The platform that turns an android's whole upper body sits on the waist's yaw drive. Datum: the middle of the drive's output face, with a 26 mm spigot 2 mm high and six M4 threads on a 40 mm circle. The drive's 60 mm case begins 3 mm under that face. Cables come up through the middle.

Two bearing blocks stand 12 mm above the datum, their 8 mm feet centred 28 mm to each side. Each has M4 threads 14 mm fore and aft, and holes for 3 mm dowels at 21.5; both bearings must line up. A cover takes M4 screws 22 mm to each side, 50 mm ahead. Two rod ends are held by M6 screws from behind, 66 mm to each side and 6 mm up; their collars end 44 mm behind the datum.

Each rod pushes or pulls up to 1,130 N vertically. Yaw torque peaks at 34 N m. Make 30 a year.

All but the rod ends meet on two parallel faces 12 mm apart, so this is a 12 mm plate of 6061, milled in three set-ups and anodised.

A 26 mm bore centres it on the spigot and lets the cables through. The six output screws are sunk 5 mm from above. The bearing blocks' screws come from below and are sunk 5 mm too, because the drive's case runs close under them. The dowel holes are 2.98 mm for a press fit, reamed in one set-up, so the blocks line up before their screws are tight.

The rear edge lies 44 mm back, where the collars end, and is tapped M6, 15 mm deep, at mid-thickness. The plate is 150 mm wide there and narrows to 64 at the front, where only the cover hangs. A rod's 1,130 N acts 38 mm outside the nearest of the blocks' screws and 36 mm behind it, so 52 mm away. Even if only 60 mm of width carried it, that makes 1,130 × 52 / (60 × 12² / 6) = 41 MPa, far below the 275 MPa or so at which 6061-T6 yields.

The model, in build123d:

```python
"""Yaw platform."""

import math
from build123d import *

LEFT, RIGHT = 1, -1  # the robot faces -y, and its left is +x
SIDES = {LEFT: "left", RIGHT: "right"}
CLEAR = {2: 2.4, 3: 3.4, 4: 4.5, 6: 6.6, 8: 9, 2.2: 2.6, 2.9: 3.4, 3.5: 4}  # clearance holes
SPOTFACE = {3: 6, 4: 8, 2.2: 4.8, 2.9: 6.2, 3.5: 7.5}
LEAD_IN = 0.5
PITCH = {2: 0.4, 3: 0.5, 4: 0.7, 6: 1, 8: 1.25}
MODULE = {60: (56, 48, 40, 4, 6, 26, 48, 4, 18, 26), 46: (44, 34, 26, 3, 4, 16, 36, 3, 10, 16), 36: (38, 25, 18, 3, 4, 13, 26, 3, 10, 16)}
PLATFORM_T = 12
PLATE_T = 8
PILLOW_X = 24
PILLOW_BOLT = 14
PILLOW_DOWEL = 21.5
DOWEL = (3, 20)
DOWEL_PLAY = 0.02
WAIST_MOTOR = (36, 1235)
CRANK_R = 30
ROD_Y = 50
ABDOMEN_LUG = (22, -50)
X, Y, Z = Vector(1, 0, 0), Vector(0, 1, 0), Vector(0, 0, 1)
CUT = Mode.SUBTRACT
UNDER = Rot(180, 0, 0)
UPRIGHT = (Align.CENTER, Align.CENTER, Align.MIN)


def seat(point, out=Z, ahead=None):
    """A place whose z points out of the work; its y points ahead."""
    return Plane(point, z_dir=out, x_dir=Vector(ahead).cross(Vector(out)) if ahead is not None else None).location


def circle_of(pcd, count, start=45):
    return [Rot(0, 0, start + 360 * k / count) * Pos(pcd / 2, 0) for k in range(count)]


def output_bolts(size):
    return circle_of(MODULE[size][2], MODULE[size][4], 30 if MODULE[size][4] == 6 else 45)


def on(frame, places):
    return [frame * (p if isinstance(p, Location) else Pos(*p)) for p in places]


def both_halves(half):
    """An outline from its +x half."""
    return [*half, *((-x, y) for x, y in half[::-1] if x)]


def bosses(places, d, low, high, mode=Mode.ADD):
    with Locations(*(p * Pos(0, 0, low) for p in places)):
        Cylinder(d / 2, high - low, align=UPRIGHT, mode=mode)


def holes(places, d, depth, above=0):
    bosses(places, d, -depth, above, CUT)


def screw_holes(places, d, grip, above=0):
    """Clearance holes under the screws' heads, counterbored through what stands above them."""
    holes(places, CLEAR[d], grip)
    if above:
        holes(places, SPOTFACE[d], 0, above)


def lead_in(place, d):
    with Locations(place * Pos(0, 0, -LEAD_IN)):
        Cone(d / 2, d / 2 + LEAD_IN, LEAD_IN, align=UPRIGHT, mode=CUT)


def pilot_bore(place, size, depth, case=False):
    """For the spigot of a joint module's output or case, which comes in from above."""
    d = MODULE[size][9 if case else 5]
    holes([place], d, depth)
    lead_in(place, d)


def tapped(places, d, depth):
    """Blind threads, drilled three pitches deeper."""
    holes(places, d, depth)
    holes(places, d - PITCH[d], depth + 3 * PITCH[d])


def outline(points, radius=0, smooth=False):
    with BuildSketch(mode=Mode.PRIVATE) as sketch:
        with BuildLine():
            Spline(*points, periodic=True) if smooth else Polyline(*points, close=True)
        make_face()
        if radius:
            fillet(sketch.vertices(), radius)
    return sketch.sketch_local


VIEWS = {"front": (Plane.XZ, Y), "side": (Plane.YZ, X), "top": (Plane.XY, Z)}


def slab(view, points, low, high, mode=Mode.ADD, radius=0, smooth=False):
    """An outline seen from the "front" (x, z), the "side" (y, z) or the "top" (x, y), extruded from low to high."""
    plane, along = VIEWS[view]
    return extrude(Pos(along * low) * (plane * outline(points, radius, smooth)), high - low, dir=along, mode=mode)


ROD_X = WAIST_MOTOR[0] + CRANK_R
PILLOW_BOLTS = [(side * (PILLOW_X + PLATE_T / 2), y) for side in SIDES for y in (-PILLOW_BOLT, PILLOW_BOLT)]
PILLOW_DOWELS = [(x, math.copysign(PILLOW_DOWEL, y)) for x, y in PILLOW_BOLTS]

top, rear = Pos(0, 0, PLATFORM_T), ROD_Y - 6
with BuildPart() as platform:
    slab("top", both_halves([(32, -58), (42, -20), (ROD_X + 9, 26), (ROD_X + 9, rear)]), 0, PLATFORM_T, radius=6)
    pilot_bore(UNDER, 60, PLATFORM_T)
    screw_holes(on(Pos(0, 0, PLATE_T - 1), output_bolts(60)), 4, 7, 5)
    screw_holes(on(Pos(0, 0, 5) * UNDER, PILLOW_BOLTS), 4, 7, 5)
    holes(on(top, PILLOW_DOWELS), DOWEL[0] - DOWEL_PLAY, PLATFORM_T)
    holes([top * Pos(side * ABDOMEN_LUG[0], ABDOMEN_LUG[1]) for side in SIDES], 4, PLATFORM_T)
    tapped([seat((side * ROD_X, rear, PLATFORM_T / 2), Y) for side in SIDES], 6, 15)

result = platform.part
```
